- Holds the roller that takes up slack in a roller chain between two axles, and is reset by hand as the chain wears.
- Datum: midway between the axles, at their height, on the face of a steel mounting plate.
- The plate has two M5 threads at ±24 mm, 32 mm up. It is solid for 38 mm each side of the datum and ends 44 mm up.
- The roller's spindle is tapped M5, with a seat 16 mm across, and stands on the side away from the plate. With a new chain it sits 38.5 mm up; it must adjust 8 mm up and 20 mm down.
- Chain load on the roller: up to 750 N upward at its lowest setting, 17.4 mm from the arm's face.
- Greasy and enclosed.
- 400 pieces a year.

The roller must move 28 mm in a straight line and then stay put, so a flat plate with two parallel slots is enough. Each slot is 5.5 mm wide and 33.5 mm long: the M5 screw plus the whole travel. Two slots 48 mm apart also keep the arm from turning.

The roller's screw enters from the plate side. I countersink it flush, otherwise its head would stop the arm from sliding.

The load acts 17.4 + 2.5 = 19.9 mm from the middle of the arm's thickness, and bends the arm by 750 x 19.9 = 14.9 N m. Beside the slots and the countersink about 46 mm of width remains. In 5 mm steel that gives 78 MPa. The outline is 68 x 48 mm with 6 mm corners. It is laser cut from S235, countersunk, tumbled and zinc plated. Friction under two M5 heads holds the setting.

CAD program (build123d, mm):

```python
"""Tensioner arm, placed as with a new chain. x and y count from the datum, y up. The face at z = 5 lies on the mounting plate; the roller stands on the face at z = 0."""

import math
from build123d import *

ARM_T = 5
ARM_SCREWS = [(-24, 32), (24, 32)]
IDLER_UP = 38.5
IDLER_TRAVEL = (-20, 8)
CLEAR = {2.5: 2.9, 3: 3.4, 4: 4.5, 5: 5.5, 6: 6.6, 8: 9}
CUT = Mode.SUBTRACT
DOWN = (Align.CENTER, Align.CENTER, Align.MAX)
X = Vector(1, 0, 0)
Z = Vector(0, 0, 1)


def level(z, way=1):
    return Plane((0, 0, z), x_dir=X, z_dir=Z * way)


def corners(x, y):
    return [(-x, -y), (x, -y), (x, y), (-x, y)]


def outline(points):
    """A flat face through (x, y) corners; a third number rounds that corner."""
    spots, arcs = [Vector(*p[:2]) for p in points], []
    for k, p in enumerate(spots):
        r = points[k][2] if len(points[k]) > 2 else 0
        a, b = (spots[k - 1] - p).normalized(), (spots[(k + 1) % len(spots)] - p).normalized()
        half = math.acos(max(-1, min(1, a.dot(b)))) / 2
        arcs.append((p + a * r / math.tan(half), p + (a + b).normalized() * (r / math.sin(half) - r), p + b * r / math.tan(half)) if r else (p,))
    edges = []
    for arc, following in zip(arcs, arcs[1:] + arcs[:1]):
        if len(arc) == 3:
            edges.append(Edge.make_three_point_arc(*arc))
        if (following[0] - arc[-1]).length > 1e-6:
            edges.append(Edge.make_line(arc[-1], following[0]))
    return Face(Wire(edges))


def oblong(w, h, r=0, x=0, y=0):
    return [(x + a, y + b, r) for a, b in corners(w / 2, h / 2)]


def slab(plane, shape, thickness, mode=Mode.ADD):
    extrude(plane * (outline(shape) if isinstance(shape, list) else shape), amount=thickness, dir=plane.z_dir, mode=mode)


def holes(plane, points, d, depth):
    with Locations(*[plane.location * Pos(*p) for p in points]):
        Cylinder(d / 2, depth, align=DOWN, mode=CUT)


def sunk(plane, points, m, depth):
    """Clearance holes, countersunk for ISO 10642."""
    holes(plane, points, CLEAR[m], depth)
    with Locations(*[plane.location * Pos(*p) for p in points]):
        Cone(m / 2, 1.12 * m, 0.62 * m, align=DOWN, mode=CUT)


(down, up), (reach, height) = IDLER_TRAVEL, ARM_SCREWS[1]
with BuildPart() as arm:
    slab(Plane.XY, oblong(2 * reach + 20, up - down + 20, 6, y=height - (up + down) / 2), ARM_T)
    for x, y in ARM_SCREWS:
        slab(Plane.XY, oblong(CLEAR[5], CLEAR[5] + up - down, CLEAR[5] / 2, x, y - (up + down) / 2), ARM_T, CUT)
    sunk(level(ARM_T), [(0, IDLER_UP)], 5, ARM_T)

result = arm.part
```
